A round cap finishes each side of a robot's ankle. It hides the screws of the cover beneath and has to come off for service without leaving anything loose.

- Cover face: flat, 124 mm across inside its chamfer, 132 mm overall.
- In its centre: a round hole of 64 mm through a 2.5 mm wall, which the cap may use.
- To be hidden: four screw wells, 6.2 mm wide, on an 88 mm circle about the same centre.
- Room behind the cover's outer face: 11 mm, then a metal plate.
- Room in front: 20 mm.
- No load but a knock from a shoe or trolley; dry indoor use.
- Two on each robot, 60 a year, the same for left and right.

A snap fit into the 64 mm hole leaves no screw to show or lose. Six fingers, 24 mm wide and 2.4 mm thick, hang from the dome, and each ends in a barb that stands 0.4 mm beyond the hole's edge. Each finger bends over about 17 mm. It is curved like the hole, so its inner corners lie 2.9 mm from the neutral axis of its section, and snapping in strains its root by roughly 3 × 2.9 × 0.4 / 17² = 1.2%. PA12 takes that again and again. The barbs have a long slope for entry and a shoulder at 45° behind. A square shoulder would also catch by only 0.4 mm, but it wouldn't slide back over the hole's edge, and under the closed dome no tool reaches the fingers: the cap might have to be broken to get at the cover's screws. With the slope, prying at the rim bends the fingers inward and frees the cap. At PA12's 1700 MPa, bending takes about 26 N on each finger, so with a friction of 0.3 each holds the cap with 26 × 1.3 / 0.7 = 48 N. The cap tips about its far rim, 128 mm away, and the fingers lie 64 mm from there on average: even all six at once ask for 6 × 48 × 64 / 128 = 144 N at the rim, which a flat plastic lever gives easily. It goes in where the rim laps over the chamfer. This is to be tested.

The fingers reach 6 mm behind the face, well short of the plate.

The cap is a dome 128 mm across and 17 mm high. Its rim stands on the last 0.5 mm of the flat and laps 2 mm over the chamfer. The screw wells end at 47 mm radius, far inside the rim. Its wall is 2.4 to 3.2 mm. Undercut barbs on a ring of fingers print in powder without any tool.

The model, in build123d:

```python
"""Ankle cap."""

import math
from functools import cache
from build123d import *

WALL = 2.5  # printed covers
ANKLE_CAP_D = 128
CAP_H = 17
CAP_MOUTH = 64
CAP_BARB = 0.4
CAP_FINGER = (2.4, 24)
ADD = Mode.ADD
COMMON = Mode.INTERSECT


def belt(discs, inset=0):
    """The face inside a belt that runs anticlockwise round discs (u, v, radius)."""
    discs = [(Vector(u, v), r - inset) for u, v, r in discs]
    runs = [math.atan2((b - a).Y, (b - a).X) + math.asin((p - q) / (b - a).length) for (a, p), (b, q) in zip(discs, discs[1:] + discs[:1])]
    edges = []
    for k, (centre, r) in enumerate(discs):
        def rim(angle, centre=centre, r=r):
            return centre + Vector(math.sin(angle), -math.cos(angle)) * r
        turn = (runs[k] - runs[k - 1]) % math.tau - (math.tau if r < 0 else 0)
        if r:
            edges.append(Edge.make_three_point_arc(rim(runs[k - 1]), rim(runs[k - 1] + turn / 2), rim(runs[k])))
        edges.append(Edge.make_line(rim(runs[k]), rim(runs[k], *discs[(k + 1) % len(discs)])))
    return Face(Wire(edges))


def outline(points, inset=0):
    """The face inside a polygon of corners (u, v) or (u, v, radius)."""
    if sum(a[0] * b[1] - a[1] * b[0] for a, b in zip(points, points[1:] + points[:1])) < 0:
        points = points[::-1]
    discs = []
    for before, here, after in zip(points[-1:] + points, points, points[1:] + points[:1]):
        a, b = (Vector(*here[:2]) - Vector(*before[:2])).normalized(), (Vector(*after[:2]) - Vector(*here[:2])).normalized()
        way = math.copysign(1, a.cross(b).Z)
        r = way * max(here[2] - way * inset, 0.5) if len(here) > 2 else 0
        centre = Vector(*here[:2]) + Vector(-a.Y - b.Y, a.X + b.X) * ((r + inset) / (1 + a.dot(b)))
        discs.append((centre.X, centre.Y, r))
    return belt(discs)


def spin(section, places=(Location(),), mode=ADD):
    """Revolves a section of corners (radius, z) about the z axis of each place."""
    solid = Solid.revolve(Plane.XZ * outline(section), 360, Axis.Z)
    return add([place * solid for place in places], mode=mode)


@cache
def make_joint_cap(d):
    """A shallow dome on z = 0, with six barbed fingers that snap into the cover's mouth. The barbs' shoulders slope at 45 degrees, so that it can be pried off."""
    r, mouth, rim, finger = d / 2, CAP_MOUTH / 2 - 0.2, CAP_H - 6, CAP_FINGER[0]
    with BuildPart() as cap:
        spin([(0, CAP_H), (r / 2, CAP_H - 0.3, 300), (r - 4, rim + 3, 3), (r, rim - 1, 3), (r, 0), (r - WALL, 0), (r - WALL, rim - 2), (r - 6, rim), (r / 2, CAP_H - 3), (0, CAP_H - WALL)])
        with BuildPart():
            spin([(mouth, CAP_H - 2), (mouth, -WALL + 0.15), (mouth + 0.2 + CAP_BARB, -WALL - 0.05 - CAP_BARB), (mouth - 0.3, -WALL - 3.5), (mouth - finger, -WALL - 3.5), (mouth - finger, CAP_H - 2)])
            with BuildSketch(Plane.XY.offset(-10)):
                with PolarLocations(mouth, 6):
                    Rectangle(12, CAP_FINGER[1])
            extrude(amount=40, mode=COMMON)
    return cap.part


result = make_joint_cap(ANKLE_CAP_D)
```
